The side lever of a desk toy, pulled forward by one finger through 45° from upright.
- Datum: where its axis leaves the body's side wall; x outward, z up, mm.
- It turns in a fixed bush, bore Ø8.3 at the outer end (x 0.3), narrowing by 0.5° a side to x -6.
- Inside, it drives a cam whose socket is 6.7 across flats and 8.1 across its rounded corners at x -6.15, narrowing by 0.5° a side to x -17. A 2 mm screw crosses both at x -14.3, driven from the rear. The cam also keeps the lever from coming out.
- Spring and switch resist with up to 4.2 N mm. At full pull a level push of 0.3 N must be enough, since the toy tips from 0.36 N.
- Against its stops it must bear 30 N at its tip, and a 1 m drop. The stops act on the cam, and push across the shaft with up to 129 N at x -10.5.
- It may reach 20 out from the wall.
- No fastener in view.
- 30,000 a year.

At 45° a level push has 0.71 of the radius to work with, so the finger must act at least 4.2 / (0.3 × 0.71) = 20 mm from the axis. The lever is 31.5 long with a paddle 12 high, whose middle is at 25.5; the push is 0.23 N.

At the stop, 30 N at the tip twists the shaft with 945 N mm. The journal is Ø8. The square behind it is 6.5 across; counted as a 6.5 mm round it sees 18 MPa in torsion and 21 in bending. PC-ABS carries both and is tough in a fall.

It is moulded in one piece, drawn along the shaft. A bore from the inner end keeps the shaft's wall from sinking, and stops 1.5 mm short of the outer face. The paddle is 7.5 thick but cored from the side that faces the wall, with 1.5 mm walls. The 3.5 mm arm tapers toward the paddle.

The hub's face clears the bush by 0.15 mm. The cross screw cuts its thread in a 1.6 mm hole through both walls of the shaft, which needs two side pins in the mould, one from each side, closing on the bore's core.

CAD program (CadQuery, mm):

```python
"""Lever."""

from math import cos, radians, sin, tan
import cadquery as cq

DRAFT = 0.5
ROOT_R = 0.4  # at the foot of the shaft
LEAD_IN = 0.3
PILOT_D = 1.6
DISC_PROUD = 0.3
SLEEVE_END = -6
SHAFT_D = 8
END_FLOAT = 0.15
HUB_D, ARM_END_D, ARM_X, ARM_T, ARM_L, ARM_TAPER, ARM_R = 11.5, 11, 1.5, 3.5, 31.5, 2, 1.2
PADDLE_H, PADDLE_T, PADDLE_R, LEVER_DRAFT = 12, 7.5, 1.0, 3
LEVER_WALL = 1.5
SQUARE, SHAFT_BORE, SHAFT_END, CROSS_SCREW_X = 6.5, 2.4, -16.8, -14.3
CAM_X = SLEEVE_END - END_FLOAT
HUB_X = DISC_PROUD + END_FLOAT


def at_x(x):
    """Sketch in (y, z), facing outward."""
    return cq.Workplane("YZ", origin=(x, 0, 0))


def inward_at_x(x):
    """Sketch in (z, y), facing inward."""
    return cq.Workplane("ZY", origin=(x, 0, 0))


def lean(length, angle=DRAFT):
    """What a drafted face gains over that length."""
    return length * tan(radians(angle))


def polar(radius, angle):
    return radius * cos(radians(angle)), radius * sin(radians(angle))


def arm_outline(x, z0, z1, inset=0):
    """The tapering arm between two heights; its sides touch the circle of its round end."""
    half = [(ARM_END_D / 2 - inset - z * sin(radians(ARM_TAPER))) / cos(radians(ARM_TAPER)) for z in (z0, z1)]
    return at_x(x).polyline([(-half[0], z0), (half[0], z0), (half[1], z1), (-half[1], z1)]).close()


def shaft_square(x):
    """The drafted square at x; the journal's circle takes off its corners."""
    side = SQUARE - 2 * lean(CAM_X - x)
    return cq.Sketch().circle(SHAFT_D / 2 - lean(HUB_X - x)).rect(side, side, mode="i")


def shaft_bore():
    return at_x(SHAFT_END).circle(SHAFT_BORE / 2).extrude(ARM_X + ARM_T - LEVER_WALL - SHAFT_END, taper=DRAFT)


paddle_z = ARM_L - PADDLE_H
paddle = (
    arm_outline(ARM_X, paddle_z, ARM_L)
    .extrude(PADDLE_T, taper=LEVER_DRAFT)
    .edges("not <X")
    .fillet(PADDLE_R)
)

y, z = polar(ARM_END_D / 2, ARM_TAPER)
top = y - lean(paddle_z + PADDLE_H / 2 - z, ARM_TAPER), paddle_z + PADDLE_H / 2
lever = (
    at_x(ARM_X)
    .moveTo(-y, z)
    .threePointArc((0, -ARM_END_D / 2), (y, z))
    .lineTo(*top)
    .lineTo(-top[0], top[1])
    .close()
    .extrude(ARM_T, taper=LEVER_DRAFT)
    .faces(">X")
    .edges("not >Z")
    .fillet(ARM_R)
)
lever = lever.union(paddle)
lever = lever.union(at_x(HUB_X).circle(HUB_D / 2).extrude(ARM_X - HUB_X))

# The paddle is cored out from the side that faces the wall
core = arm_outline(ARM_X, paddle_z + LEVER_WALL, ARM_L - LEVER_WALL, LEVER_WALL)
lever = lever.cut(core.extrude(PADDLE_T - LEVER_WALL, taper=LEVER_DRAFT))

# Hollow shaft: a journal that runs on a film of silicone oil, then the square for the cam with its cross screw
journal = inward_at_x(HUB_X).circle(SHAFT_D / 2).extrude(HUB_X - CAM_X, taper=DRAFT)
root = cq.selectors.BoxSelector(
    (HUB_X - 0.1, -SHAFT_D / 2 - 0.1, -SHAFT_D / 2 - 0.1),
    (HUB_X + 0.1, SHAFT_D / 2 + 0.1, SHAFT_D / 2 + 0.1),
    boundingbox=True,
)
lever = lever.union(journal).edges(root).fillet(ROOT_R)
square = (
    inward_at_x(CAM_X)
    .placeSketch(
        shaft_square(CAM_X),
        shaft_square(SHAFT_END).moved(cq.Location(cq.Vector(0, 0, CAM_X - SHAFT_END))),
    )
    .loft()
)
lever = lever.union(square).faces("<X").edges().chamfer(LEAD_IN)
lever = lever.cut(shaft_bore())
cross_screw = cq.Workplane("XZ").center(CROSS_SCREW_X, 0).circle(PILOT_D / 2).extrude(SHAFT_D / 2, both=True)
lever = lever.cut(cross_screw)

result = lever
```
